This part carries a soft tyre on a toy car's wheel and takes up to 0.26 N m from a 4 mm steel axle, whose hexagon head is 7 mm across flats and 2.8 mm thick. With depths measured inward from the wheel's outer face, the head lies from 12 to 14.8 mm and a bearing flange stands at 37.9 mm; the tyre's beads have bores of 50.5 mm at 1.7 to 4.1 mm and 49.8 mm at 25.9 to 28.3 mm; a closing disc with a 47.9 mm spigot and an 8.4 mm centre hole for the part's hub meets the part at 28.3 mm, and its three screw bosses, on an 11.5 mm radius, end at 16.5 mm. A three-armed plate 2.2 mm thick, with arms 7 mm wide reaching 19 mm out, covers the axle's head and takes the 2 mm screws; each wheel bears 4 N, and 80,000 are needed a year.

At 80,000 a year with a dished face, this is an injection moulding, and ABS is tough enough for a toy's wheel. Everything draws along the axle.

The barrel is 51.6 mm across where the outer bead sits, so the tyre is stretched by about 1 mm, and it narrows by 0.9° toward the back for release. A lip of 54.8 mm holds the tyre outside; the closing disc does so inside, which lets the tyre slide on from behind.

A three-armed dish leads down to the cover plate's seat. In its floor, 12 mm deep, a hexagon pocket 7.1 mm across takes the axle's head. Each corner of the head presses square on a flat of the pocket, 2 mm from the flat's middle, so at 0.26 N m it carries 0.26/0.002/6 = 22 N. On a strip 0.5 mm wide and 2.8 mm deep that is 16 MPa, which ABS bears, as it yields at about 40 MPa. The hub follows the axle to 37.5 mm, leaving 0.4 mm to the bearing. Its bore is 4.14 mm at the inner end and widens outward, because the core pin needs draft. Three short bosses meet those of the disc, so the screws clamp plate, rim and disc together.

The model, in build123d:

```python
"""Rim."""

import math
from build123d import *

DRAFT = 0.8
SMALL = 2.0
BOSS = 2.2
CUT = Mode.SUBTRACT


def tan(degrees):
    return math.tan(math.radians(degrees))


RIM_R, RIM_FACE, RIM_BACK, BARREL_R = 27.4, 98.5, 70.2, 25.8  # faces as distances from the car's middle
RIM_LIP, TYRE_SEAT = RIM_FACE - 1.7, RIM_FACE - 4.1  # the tyre grips the barrel between them
DISH_FLOOR, STAR_T, STAR_SCREW_R, RIM_JOINT = 86.5, 2.2, 11.5, 82
AXLE_D = 4
AXLE_FLATS = 7
AXLE_HEAD = 2.8


def polar(radius, degrees, about=(0, 0)):
    return about[0] + radius * math.cos(math.radians(degrees)), about[1] + radius * math.sin(math.radians(degrees))


def hexagon(flats):
    return [polar(flats / math.sqrt(3), 60 * k) for k in range(6)]


def outline(corners, inset=0.0, z=0.0):
    """A closed wire through corners (x, y) or (x, y, radius), moved inward by inset."""
    spots = [Vector(c[0], c[1], z) for c in corners]
    hand = math.copysign(1, sum(a.cross(b).Z for a, b in zip(spots, spots[1:] + spots[:1])))
    bends = []
    for k, spot in enumerate(spots):
        come, go = (spot - spots[k - 1]).normalized(), (spots[(k + 1) % len(spots)] - spot).normalized()
        turn = math.atan2(come.cross(go).Z, come.dot(go))
        left = Vector(-come.Y - go.Y, come.X + go.X).normalized() / math.cos(turn / 2)
        spot, radius = spot + left * hand * inset, corners[k][2] if len(corners[k]) > 2 else 0
        if radius:
            radius = max(radius - inset * hand * math.copysign(1, turn), 0.2)
            reach = radius * abs(math.tan(turn / 2))
            bends.append([spot - come * reach, spot + left * math.copysign(radius * (1 - math.cos(turn / 2)), turn), spot + go * reach])
        else:
            bends.append([spot])
    edges = []
    for bend, following in zip(bends, bends[1:] + bends[:1]):
        if len(bend) > 1:
            edges.append(Edge.make_three_point_arc(*bend))
        if (bend[-1] - following[0]).length > 1e-5:
            edges.append(Edge.make_line(bend[-1], following[0]))
    return Wire(edges)


def stack(corners, levels, at=Plane.XY):
    """A ruled solid through one outline at several levels (z, inset)."""
    return Solid.make_loft([at * outline(corners, inset, z) for z, inset in levels], ruled=True)


def prism(corners, z0, z1, draft=DRAFT, inset=0.0, at=Plane.XY):
    """The outline at z0, drawn out to z1 and narrowing on the way by the draft."""
    if not draft:
        return Solid.extrude(Face(at * outline(corners, inset, z0)), at.z_dir * (z1 - z0))
    return stack(corners, [(z0, inset), (z1, inset + abs(z1 - z0) * tan(draft))], at)


def turned(profile, spot=(0, 0), at=Plane.XY):
    """A profile of corners (radius, z), revolved about the plane's normal through spot."""
    return at * (Pos(*spot) * Solid.revolve(Face(Plane.XZ * outline(profile)), 360, Axis.Z))


def post(spot, root, tip, d, draft=DRAFT, at=Plane.XY):
    """A round boss or core pin, d across at its tip and widening toward its root."""
    return turned([(0, root), (d / 2 + abs(tip - root) * tan(draft), root), (d / 2, tip), (0, tip)], spot, at)


def spokes(notch, reach, half, radius):
    """The three-armed outline of the dish."""
    corners = []
    for turn in (0, 120, 240):
        arm = [(*polar(math.hypot(reach, half), turn + side * math.degrees(math.atan2(half, reach))), radius) for side in (-1, 1)]
        corners += [*arm, polar(notch, turn + 60)]
    return corners


DISH_MOUTH, STAR = spokes(15, 24.2, 6.6, 5.5), spokes(5.6, 19.4, 3.7, 2.6)
STAR_SCREWS = [polar(STAR_SCREW_R, turn) for turn in (0, 120, 240)]


def barrel_r(z):
    return BARREL_R - max(TYRE_SEAT - z, 0) * tan(0.9)


face, star_top, hub_end = RIM_FACE - 0.5, DISH_FLOOR + STAR_T, 61
with BuildPart() as rim:
    add(turned([(0, face), (RIM_R - 1.5, face), (RIM_R - 1.2, RIM_FACE), (RIM_R, RIM_FACE, 0.6), (RIM_R, RIM_LIP), (BARREL_R, RIM_LIP), (BARREL_R, TYRE_SEAT), (barrel_r(RIM_BACK), RIM_BACK), (BARREL_R - 1.65, RIM_BACK), (BARREL_R - 2.05, face - 1.6), (0, face - 1.6)]))
    add(Solid.make_loft([outline(DISH_MOUTH, -1.2, face - 1.2), outline(STAR, -1.9, star_top - 1.2)], ruled=True))
    add(prism(STAR, star_top - 1.2, DISH_FLOOR - 1.5, 4, -1.9))
    add([post((0, 0), DISH_FLOOR - 1, DISH_FLOOR - AXLE_HEAD - 1.6, 11), post((0, 0), DISH_FLOOR - 3, hub_end, 7.6)])
    add([post(spot, DISH_FLOOR - 1, RIM_JOINT, BOSS * SMALL + 0.4) for spot in STAR_SCREWS])
    add(Solid.make_loft([outline(DISH_MOUTH, 0, face + 0.01), outline(STAR, 0, star_top)], ruled=True), mode=CUT)
    add([prism(STAR, star_top, DISH_FLOOR), prism(hexagon(AXLE_FLATS + 0.1), DISH_FLOOR, DISH_FLOOR - AXLE_HEAD, 0)], mode=CUT)
    add([post((0, 0), DISH_FLOOR - AXLE_HEAD, hub_end, AXLE_D + 0.14, 0.52), *(post(spot, DISH_FLOOR, RIM_JOINT, SMALL + 0.2) for spot in STAR_SCREWS)], mode=CUT)

result = rim.part
```
